One motor has to move both edges of a robot's sliding door equally, through a shaft that drives a belt pulley at each end. Measured from the shaft's middle, ball bearings of 8 mm bore sit at 164 to 169 mm on both sides, pulleys of 8 mm bore and 15.9 mm pitch radius end at 190.5 mm and are each held by two M4 set screws at 187.5, a quarter turn apart, and the motor's hollow 8 mm output is held by an M4 set screw at 91 mm on one side. The shaft turns at 60 rpm, must bear 1.5 N m, is pushed in from the side through bearings and motor, and must come out the same way after years of use; 6,000 a year.

Everything on this shaft has an 8 mm bore, so it is plain ground bar of that size, bought to h6 and cut to 381 mm, flush with the pulleys' hubs. Only the ends and the screw seats need work.

Torque hardly stresses it: 16 x 1,500/(pi x 8³) = 15 MPa. Stiffness matters more, because the motor sits off centre. With half the torque going each way, the far pulley lags by 0.10 mm at the belt and the near one by 0.04, so the door stays square.

Three flats, 0.5 mm deep and up to 8 mm long, lie under set screws at -187.5, 91 and 187.5 mm. A screw on a round shaft raises a burr that would jam in the bearings on the way out; on a flat the burr stays below the 8 mm. All three face the same way, so their screws are tightened from one side. Under a pulley's second screw a round shaft would get the same burr and jam on the way out, so each end has a second flat, 0.5 mm deep and 7 mm long like the first, a quarter turn round from it. The pulleys are alike and both turn their hubs outward, so each second flat lies anticlockwise from the first as seen from its own end, and the two face opposite ways. Chamfers of 1 mm lead the ends through the bores.

The part in build123d (millimetres):

```python
"""Cross shaft."""

from build123d import *

BELT_Y = 177
SHAFT_D = 8
SHAFT_L = 381
SHAFT_FLAT = 0.5
PULLEY_SCREW, COLLAR_SCREW = 10.5, 8
MOTOR_Y = 83
SHAFT_LEAD = 1
CUT = Mode.SUBTRACT


def block(x0, x1, y0, y1, z0, z1, mode=Mode.ADD):
    with Locations(((x0 + x1) / 2, (y0 + y1) / 2, (z0 + z1) / 2)):
        Box(abs(x1 - x0), abs(y1 - y0), abs(z1 - z0), mode=mode)


def shaft_flats():
    return [-BELT_Y - PULLEY_SCREW, MOTOR_Y + COLLAR_SCREW, BELT_Y + PULLEY_SCREW]


with BuildPart() as part:
    Cylinder(SHAFT_D / 2, SHAFT_L, rotation=(0, 90, 0))  # ground h6
    chamfer(part.edges().filter_by(GeomType.CIRCLE), SHAFT_LEAD)
    for x in shaft_flats():  # seats of the set screws
        block(x - 4, x + 4, -SHAFT_D, SHAFT_D, SHAFT_D / 2 - SHAFT_FLAT, SHAFT_D, CUT)
    for s in (1, -1):  # seats of the pulleys' second screws, anticlockwise from the first as seen from each end
        x = s * (BELT_Y + PULLEY_SCREW)
        block(x - 4, x + 4, -s * SHAFT_D, -s * (SHAFT_D / 2 - SHAFT_FLAT), -SHAFT_D, SHAFT_D, CUT)

result = part.part
```
